A motor's rotor needs an end piece that carries its encoder ring and centres a tube inside it. Datum: the rear face of the brake's hub, z = 0, +z to the rear.

- Shaft end: plain steel, 35.04 across, from z = 0 to 8.
- The brake stands still round it up to z = 9, with an opening of 46.
- Encoder ring: 41 x 56 x 1.5, magnetic on a steel back, bonded on. Its rear face must lie 1.3 before a circuit board at z = 16.
- Ball bearing, 30 x 37 x 4, bonded in by its outer ring. Through it runs a tube of 30, which turns slowly.
- Speed 3,220 rpm; the motor warms by up to 60 K.
- 3,000 a year.

Ring, bearing and shaft must run true to each other, so one turned piece holds all three. A sleeve of 45 fits into the brake's opening with 0.5 to spare and gives a press of 0.04 on the shaft. Behind the brake it widens to a disc of 58.4, which starts 1 mm clear.

The ring lies in a recess of 56.06, 1 deep, whose floor is at z = 13.2. With its 1.5 the ring's face comes to 14.7, 1.3 before the board. The bearing's seat, 37.02 across and 4 deep, sinks into the same face, so ring and bearing are both fitted from behind. Each seat is wider than its piece by a film of glue.

Steel keeps the press tight when warm. Aluminium would grow by 35 x 11e-6 x 60 = 0.023 more than the shaft and lose over half of it. With so little load, free-cutting steel will do. It is turned in two chuckings and blackened against rust.

The part in CadQuery (millimetres):

```python
"""Large tail hub. Its z is the drive's: the brief's datum lies at z = -64, and the rear is toward -z."""

import math
import cadquery as cq

LEAD_IN = 0.5
GLUE_GAP = 0.06
PILOT_DEPTH = 3
BEARING_WIDTH, TAIL_BEARING_WIDTH = 7, 4
TAIL_GLUE_GAP = 0.02
SPRING_GAP = 1.5
REAR_PLATE_T = 6
GEAR_PILOT = 2
CODE_RING_T = 1.5
CODE_GAP = 1.3  # from the board: a chip of 0.9, and 0.4 of air

flange_t = 10
stator = (100, 64, 36, 5)  # outside, bore, length, end winding
bearing = (6808, 40, 52)  # number, bore, outside
shaft_seal = (47, 4)  # outside, width
neck = 35  # both ends of the rotor shaft
tail_bearing = (6706, 30, 37)  # number, bore, outside
code_ring = (41, 56, 64, 1.28)  # bore, outside, pole pairs, pole width
brake = (80, 23, 25, 14)  # outside, length, screw length, hub length

front = flange_t + GEAR_PILOT
seal_top = front - 2
spring_top = seal_top - shaft_seal[1] - 0.5
bearing_top = spring_top - SPRING_GAP
floor = bearing_top - BEARING_WIDTH
rear = floor - stator[2] - 2 - PILOT_DEPTH
plate_back = rear - REAR_PLATE_T
brake_hub_end = plate_back - brake[3]
brake_end = plate_back - brake[1]
standoff = brake[1] + 7
tail_hub_end = plate_back - standoff + CODE_GAP + CODE_RING_T


def chamfered(corners):
    """A closed outline of (a, b) or (a, b, chamfer), with its chamfers cut."""
    outline = []
    for k, corner in enumerate(corners):
        if len(corner) == 2:
            outline.append(corner)
            continue
        for other in (corners[k - 1], corners[(k + 1) % len(corners)]):
            share = corner[2] / math.dist(corner[:2], other[:2])
            outline.append((corner[0] + (other[0] - corner[0]) * share, corner[1] + (other[1] - corner[1]) * share))
    return outline


def tail_hub_profile():
    """Pressed on the rotor's tail. The ball bearing that centres the guide tube is bonded into it, and so is the motor's code ring."""
    bore, sleeve, end = neck / 2, bearing[1] / 2 + 2.5, tail_hub_end
    seat, ring = (tail_bearing[2] + TAIL_GLUE_GAP) / 2, (code_ring[1] + GLUE_GAP) / 2
    rim = code_ring[1] / 2 + 1.2
    return [(bore, brake_hub_end, 0.3), (sleeve, brake_hub_end, LEAD_IN), (sleeve, brake_end - 1), (rim, brake_end - 1, 0.3), (rim, end - 1, 0.3),
            (ring, end - 1, 0.3), (ring, end), (seat, end, 0.3), (seat, end + TAIL_BEARING_WIDTH), (bore, end + TAIL_BEARING_WIDTH)]


hub = (
    cq.Workplane("XZ")
    .polyline(chamfered(tail_hub_profile()))
    .close()
    .revolve(360, (0, 0, 0), (0, 1, 0))
)

result = hub
```
